- A breaker's carriage slides 55 mm forward and back inside a sheet-steel cradle. This piece carries and guides its left side.
- Datum: the left wall's inner face, its front edge (y = 0, rearward) and its lower edge (z = 0).
- Carriage plate: 3 mm thick, 4.3 to 7.3 mm off the wall, from z = 90.1 to 147.9.
- Beside it, 7.4 to 10.4 mm off the wall, rides a latch with its top at z = 147.5. Connected, its back spans y = 21 to 68. It must be unable to rise until the carriage has come 42 mm forward.
- The wall has 5.5 mm holes at (y, z) = (78, 115), (42.5, 121) and (42.5, 99).
- A cam swings close to the wall behind y = 98.
- Load: 85 N downward, at worst at y = −95, when the breaker is drawn fully out.
- Indoors, greased; 3,000 a year.

A channel does both jobs: its two legs hold the carriage plate up and down, and the upper one also covers the latch.

- **Length:** it starts at y = 26: the latch's back ends at y = 68 and leaves the leg after 68 − 26 = 42 mm. A start at y = 30 would free it after 38 mm, 4 mm too soon. It ends at y = 94, 4 mm short of the cam.
- **Height:** 58 mm inside gives the plate 0.1 mm above and below.
- **Legs:** they reach 10.5 mm off the wall, just past the latch.
- **Strength:** the overhung load presses the lower leg's front end with 85 × (121 + 68) / 68 = 236 N, 3.3 mm from the web. If only 10 mm of leg carried it, 2.5 mm sheet would see 75 MPa, so S235 is enough.
- **Fixing:** the carriage runs 1.8 mm behind the web, which leaves no room for nuts. The three holes are tapped in the web itself.

Laser-cut and folded, it needs no tool of its own.

The model, in CadQuery:

```python
"""Left guide."""

import cadquery as cq

GUIDE_Y, GUIDE_Z, GUIDE_T, GUIDE_BEND, GUIDE_LEG = (26, 94), (87.5, 150.5), 2.5, 2, 10.5  # its front end lets the latch go after 42 mm
GUIDE_SCREWS = [(78, 115), (42.5, 121), (42.5, 99)]  # in shear, and tapped in the web, since the carriage runs close behind it

low, high = GUIDE_Z

# The channel, bent to the inside radius GUIDE_BEND
guide = (
    cq.Workplane("XZ", origin=(0, GUIDE_Y[0], 0))
    .polyline([
        (0, low),
        (GUIDE_LEG, low),
        (GUIDE_LEG, low + GUIDE_T),
        (GUIDE_T, low + GUIDE_T),
        (GUIDE_T, high - GUIDE_T),
        (GUIDE_LEG, high - GUIDE_T),
        (GUIDE_LEG, high),
        (0, high),
    ])
    .close()
    .extrude(-(GUIDE_Y[1] - GUIDE_Y[0]))
    .edges("|Y and >>X[1]").fillet(GUIDE_BEND)
    .edges("|Y and <X").fillet(GUIDE_BEND + GUIDE_T)
)

# Screw holes through the web
screws = cq.Workplane("YZ").pushPoints(GUIDE_SCREWS).circle(5 / 2).extrude(GUIDE_T)

result = guide.cut(screws)
```
